Each side of our camera head has a round aluminium drum that holds a tilt motor and its gears, open on the outside. I need the closure for it.

The datum is the drum's rim, 94 mm across and flat. Low down, the rim is broken where the drum opens into the two legs that carry it. The legs have their own cover, 2 mm thick, which lies on the plane of the rim, stands 2 mm above it and ends in a round cut-out, 94.4 mm across and centred on the drum. Three M3 screws come through the drum from its inner side on a 41.5 mm radius, at 30°, 150° and 270°, and stand 5.1 mm above the rim. The motor is 36.5 mm across, centred 25.5 mm from the drum's centre at 83°, and stands 4.5 mm above the rim.

The carrying case allows about 25 mm beyond the rim. It gets handled, knocked and left in the sun, and carries no working load. A depot should be able to take it off and refit it many times. Build rate is 6,000 a year.

The cover only has to keep fingers and dust out, and at 6,000 a year a mould pays for itself. I use black ABS: it's tough and light, and the black pigment slows ageing in the sun.

The motor sets the depth. A 4.9 mm hollow clears it by 0.4 mm, and a 1.6 mm face makes the cover 6.5 mm deep. The side wall is also 1.6 mm, so face and wall cool alike. It starts at 94 mm to run flush with the drum, which leaves 0.2 mm all round to the legs' cover, and draws in at 2° to leave the mould. Where the rim is broken, that gap opens into the drum, a slit about 25 mm long at each leg. It stops fingers and grit but lets fine dust through to the gears. To keep that out, the legs' cover must get a lip in each break, 1 mm thick and just below the rim, that reaches 1.5 mm inward under this cover's wall. A 2.2 mm radius round the outer edge takes knocks.

The screws arrive from inside, so the outer face stays unbroken. They meet three bosses, 7.2 mm wide and joined to the side wall for stiffness. Each has a 4.02 mm hole, 5.5 mm deep, for a threaded metal insert, because threads cut in plastic would wear out with repeated opening. The hole leaves 1 mm of face above it. Between the hole and the cover's outside lies 3.5 mm of solid plastic, over twice the wall. It cools last and can leave a shallow sink mark on the side at each boss, which harms only the looks.

The model, in build123d:

```python
"""Drum cover."""

from functools import cache
from math import atan2, cos, degrees, hypot, radians, sin, tan
from build123d import *

DRUM_R = 47
DRUM_T = 31.5
UPRIGHT_T = 25
COVER_WALL, COVER_SCREW_R, COVER_SCREW_ANGLES = 1.6, 41.5, (30, 150, 270)
INSERT_HOLE = 4.02
STANDING = (Align.CENTER, Align.CENTER, Align.MIN)
CUT = Mode.SUBTRACT


def polar(r, angle):
    return r * cos(radians(angle)), r * sin(radians(angle))


COVER_SCREWS = [polar(COVER_SCREW_R, a) for a in COVER_SCREW_ANGLES]


def boss(d, z0, z1, at=((0, 0),), draft=0, mode=Mode.ADD):
    """Round bosses or holes, d across at z0, that narrow by the draft toward z1."""
    far = d - 2 * abs(z1 - z0) * tan(radians(draft))
    low, high = (d, far) if z1 > z0 else (far, d)
    with Locations(*[(x, y, min(z0, z1)) for x, y in at]):
        if draft:
            Cone(low / 2, high / 2, abs(z1 - z0), align=STANDING, mode=mode)
        else:
            Cylinder(d / 2, abs(z1 - z0), align=STANDING, mode=mode)


def rise(sketch, z0, z1, draft=0, mode=Mode.ADD):
    """Extrudes a sketch from z0 to z1; it narrows by the draft on the way."""
    for face in sketch.faces():
        face = face if face.normal_at().Z * (z1 - z0) > 0 else -face
        extrude(face.moved(Pos(0, 0, z0)), amount=abs(z1 - z0), taper=draft, mode=mode)


def slot(a, b, width):
    with BuildSketch() as s:
        with Locations(((a[0] + b[0]) / 2, (a[1] + b[1]) / 2)):
            SlotCenterToCenter(hypot(b[0] - a[0], b[1] - a[1]), width, rotation=degrees(atan2(b[1] - a[1], b[0] - a[0])))
    return s.sketch


DRUM_COVER_H = DRUM_T - UPRIGHT_T


@cache
def drum_cover_outside():
    with BuildPart() as p:
        boss(2 * DRUM_R, 0, DRUM_COVER_H, draft=2)
        fillet(p.edges().group_by(Axis.Z)[-1], 2.2)
    return p.part


def drum_cover_room():
    depth = DRUM_COVER_H - COVER_WALL
    with BuildPart() as p:
        boss(2 * (DRUM_R - COVER_WALL), 0, depth, draft=2)
        fillet(p.edges().group_by(Axis.Z)[-1], 0.6)
        for a in COVER_SCREW_ANGLES:
            rise(slot(polar(COVER_SCREW_R, a), polar(DRUM_R, a), 7.2), depth, 0, 1, CUT)
        boss(INSERT_HOLE, 0, 5.5, COVER_SCREWS, 0.6)
    return p.part


with BuildPart() as p:
    add(drum_cover_outside())
    add(drum_cover_room(), mode=CUT)

result = p.part
```
